- Carries an aiming light under a ball launcher, parallel to its barrel.
- Datum: the underside of the launcher's floor plate, midway between two screw holes 46 mm apart across the barrel. They take 2.9 mm thread-forming screws from below.
- Light: Ø12 x 35 mm, 12 g, with a 3 mm lead from its rear end. Its axis runs 13 mm below the datum, on the centreline.
- The barrel's flange reaches 3 mm below the datum, from 11 to 14 mm ahead.
- A speed monitor round the barrel reaches 4 mm below the datum from 22 mm ahead onward. Its underside is flat for 34 mm across.
- The light needs a free view ahead, and its lead leaves to the rear.
- Shaken by shots and hard stops.
- Quantity: two a year.

Two obstacles hang between the screws and the light, so the seat has to dip under both. A foot, a bent arm and a long bore in one piece suit printing in PA12 powder, with no tooling for two a year.

The foot is 58 x 16 x 3 mm, with Ø3.2 holes 46 mm apart. From it an arm 18 mm wide drops between the screws and runs forward with its top 5 mm below the plate. That clears the monitor by 1 mm.

The arm ends 55 mm ahead of the screws and holds the rear 20 mm of the light in a Ø12.2 bore, with adhesive in the gap. The wall round it is 1.9 mm at the top and 2.9 mm elsewhere, plenty for 12 g. A Ø5 passage continues to the rear for the lead and leaves a shoulder that sets the light's depth.

CAD program (build123d, mm):

```python
"""Laser seat.

x points to the left, y to the rear, z up; the brief's datum lies at (0, -25, -43).
"""

from build123d import *

LEFT, RIGHT, AFT, FORE, UP, DOWN = (Vector(v) for v in ((1, 0, 0), (-1, 0, 0), (0, 1, 0), (0, -1, 0), (0, 0, 1), (0, 0, -1)))
SIDES = (1, -1)
ON_BASE = (Align.CENTER, Align.CENTER, Align.MIN)


def grid(xs, ys):
    return [(x, y) for x in xs for y in ys]


def both(*sizes):
    return [side * size for size in sizes for side in SIDES]


def at_z(spots, z):
    return [(x, y, z) for x, y in spots]


CLEAR = {2: 2.4, 2.5: 2.9, 2.9: 3.2, 3: 3.4, 3.5: 3.8, 4: 4.5, 5: 5.5}
LOWER_Z = -40
LOWER_T = 3
BREECH_FRONT = -36
BREECH_SCREWS = grid(both(23), (-25, 38))
FOOT_T = 3
LASER_AT, LASER_D, LASER_L = (0, -95, -56), 12, 35


def block(xs, ys, zs, mode=Mode.ADD):
    with Locations((sum(xs) / 2, sum(ys) / 2, sum(zs) / 2)):
        Box(abs(xs[1] - xs[0]), abs(ys[1] - ys[0]), abs(zs[1] - zs[0]), mode=mode)


def boss(spots, way, d, length, mode=Mode.ADD):
    with Locations(*[Plane(spot, z_dir=way) for spot in spots]):
        Cylinder(d / 2, length, align=ON_BASE, mode=mode)


def drill(spots, way, d, depth):
    boss(spots, way, d, depth, Mode.SUBTRACT)


def outline(corners, radius=0, plane=Plane.XY):
    with BuildSketch() as shape:
        with BuildLine():
            Polyline(*corners, close=True)
        make_face()
        if radius:
            fillet(shape.vertices(), radius)
    face = shape.face()
    return plane * (face if face.normal_at().Z > 0 else -face)


under, (_, y, z) = LOWER_Z - LOWER_T, LASER_AT
screw_x, screw_y = BREECH_SCREWS[0]
with BuildPart() as seat:
    block(both(screw_x + 6), (screw_y - 8, screw_y + 8), (under - FOOT_T, under))
    extrude(outline([(screw_y + 8, under - 1), (screw_y - 8, under - 1), (BREECH_FRONT + 2, z + 8), (y + 15, z + 8), (y + 15, z - 9), (BREECH_FRONT - 10, z - 9)], plane=Plane.YZ), 9, both=True)
    drill([LASER_AT], AFT, LASER_D + 0.2, LASER_L)
    drill([LASER_AT], AFT, 5, 3 * LASER_L)
    drill(at_z(grid(both(screw_x), [screw_y]), under), DOWN, CLEAR[2.9], FOOT_T)

result = seat.part
```
